- Upright mounting plate for the servo drives and controllers in a machine's electrical bay. 80 a year.
- Datum: middle of the bay; x along it, y up.
- Seat: four M6 tapped bosses at x ±395, y ±65, standing 11 mm off the rear wall.
- Two drives at x -310 and -210: M4 at ±29, ±78 from each middle. Two at x -120 and -50: M4 at 0, ±78. Their feet are 3 mm thick, their screws 8 mm long.
- Controller rail: M4 at x -15 and 205, y 0.
- Circuit board at x 300: M3 standoffs with 6 mm studs at ±78, ±84 and 0, ±56.
- The bay is 868 x 266 mm inside. The plate enters from the front through an opening that ends at y = 130, over a fixed bar whose top is at y = -114 and under cable tie saddles, welded to the bay's roof, that hang down to y = 127.
- It carries 6 kg. Fitters reach only its front. Fan-cooled indoor air.

With the plate in the bay nobody can hold a nut behind it, so every unit screws into a tapped hole from the front. That sets the thickness: 4 mm of S235 gives M4 between five and six turns. The drives' screws come through by 1 mm and the studs by 2 mm, and the bosses leave 11 mm for them.

The height follows from the way in. Between the fixed bar and the tie saddles under the roof there are 241 mm. A plate 236 mm high, lifted 6.5 mm, passes with 2.5 mm to spare above and below, then drops onto its bosses. At 820 mm long it reaches 15 mm past the boss screws and leaves 24 mm at each end of the bay.

The blank is laser-cut with 5 mm corners, and fourteen M4 and six M3 holes are tapped afterwards. The four boss holes are 6.6 mm.

The finish is zinc, not paint, so the drives' feet sit on conducting metal.

The part in CadQuery (millimetres):

```python
"""Drive plate."""

import cadquery as cq

CLEAR = {3: 3.4, 4: 4.5, 5: 5.5, 6: 6.6, 8: 9, 10: 11}
PLATE_L, PLATE_H, PLATE_T = 820, 236, 4
PLATE_SCREWS = [(x, y) for x in (-395, 395) for y in (-65, 65)]
CONTROL_RAIL = (95, 240)
BOARD_X = 300
BOARD_HOLES = [(x, y) for x in (-78, 78) for y in (-84, 84)] + [(0, -56), (0, 56)]
BIG_DRIVES, SMALL_DRIVES, DRIVE_HOLES_Y = (-310, -210), (-120, -50), (-78, 78)
BIG_DRIVE_HOLES, SMALL_DRIVE_HOLES = [(x, y) for x in (-29, 29) for y in DRIVE_HOLES_Y], [(0, y) for y in DRIVE_HOLES_Y]


def about(size, middle=0):
    return middle - size / 2, middle + size / 2


def rail_screws(rail):
    return [(rail[0] + s, 0) for s in about(rail[1] - 20)]


DRIVE_SCREWS = [(at + x, y) for places, holes in ((BIG_DRIVES, BIG_DRIVE_HOLES), (SMALL_DRIVES, SMALL_DRIVE_HOLES)) for at in places for x, y in holes]


def bay_plate(taps, d):
    return (
        cq.Workplane("XY")
        .rect(PLATE_L, PLATE_H)
        .extrude(-PLATE_T)
        .edges("|Z")
        .fillet(5)
        .faces(">Z")
        .workplane(origin=(0, 0, 0))
        .pushPoints(PLATE_SCREWS)
        .hole(CLEAR[6])
        .faces(">Z")
        .workplane(origin=(0, 0, 0))
        .pushPoints(taps)
        .hole(d)
    )


result = (
    bay_plate(rail_screws(CONTROL_RAIL) + DRIVE_SCREWS, 4)
    .faces(">Z")
    .workplane(origin=(0, 0, 0))
    .pushPoints([(BOARD_X + x, y) for x, y in BOARD_HOLES])
    .hole(3)
)
```
